A 21 kg site tool hangs from a carrying loop, and on each side this part ties the loop's steel arm to the tool's flat flank. The arm is 22 mm high and 6 mm thick and stands square to the flank; two M6 threads enter the flank 26 and 42 mm ahead of the arm's front face, at its mid-height. The flank is flat round the threads, but from 18 mm ahead of that face it falls away rearward, and at the arm it lies 6 mm deeper. A jerked lift at three times the weight puts about 310 N on each side, 56.5 mm out from the flank, and two per tool make 6,000 a year, for use outdoors.

The load tries to peel the foot off the flank with 310 N × 56.5 mm = 17.5 N·m. The foot is 22 mm high, so it can pry about an edge 11 mm from its screws: 1.6 kN, shared by two M6 screws.

A flat plate is enough. It is cut by laser from 6 mm S355, which welds readily, and its rear end is welded to the arm's front. Height and thickness match the arm, so the joint runs over the whole end.

The plate is 52 mm long, which leaves 10 mm from the front hole's centre to the end. Holes of 6.6 mm give the screws 0.6 mm of play for what the welding pulls out of line. The two free corners are rounded to 6 mm, and the edges are tumbled before the welded handle is painted.

CAD program (OpenSCAD, mm):

```openscad
// Bracket foot. Welded to the front of the loop's arm, and screwed to the tool's flank.

$fn = 96;

BRACKET_H = 22;
BRACKET_T = 6;
BRACKET_FOOT = 52;
BRACKET_HOLES = [26, 42];
BRACKET_HOLE = 6.6;

module profile() {
    difference() {
        hull() {
            translate([BRACKET_T - BRACKET_FOOT, -BRACKET_H / 2])
                square([BRACKET_FOOT - BRACKET_T, BRACKET_H]);
            for (side = [-1, 1])
                translate([BRACKET_T - BRACKET_FOOT, side * (BRACKET_H / 2 - BRACKET_T)])
                    circle(r = BRACKET_T);
        }
        for (along = BRACKET_HOLES)
            translate([-along, 0])
                circle(d = BRACKET_HOLE);
    }
}

module foot() {
    rotate([90, 0, 90])
        linear_extrude(height = BRACKET_T)
            profile();
}

foot();
```
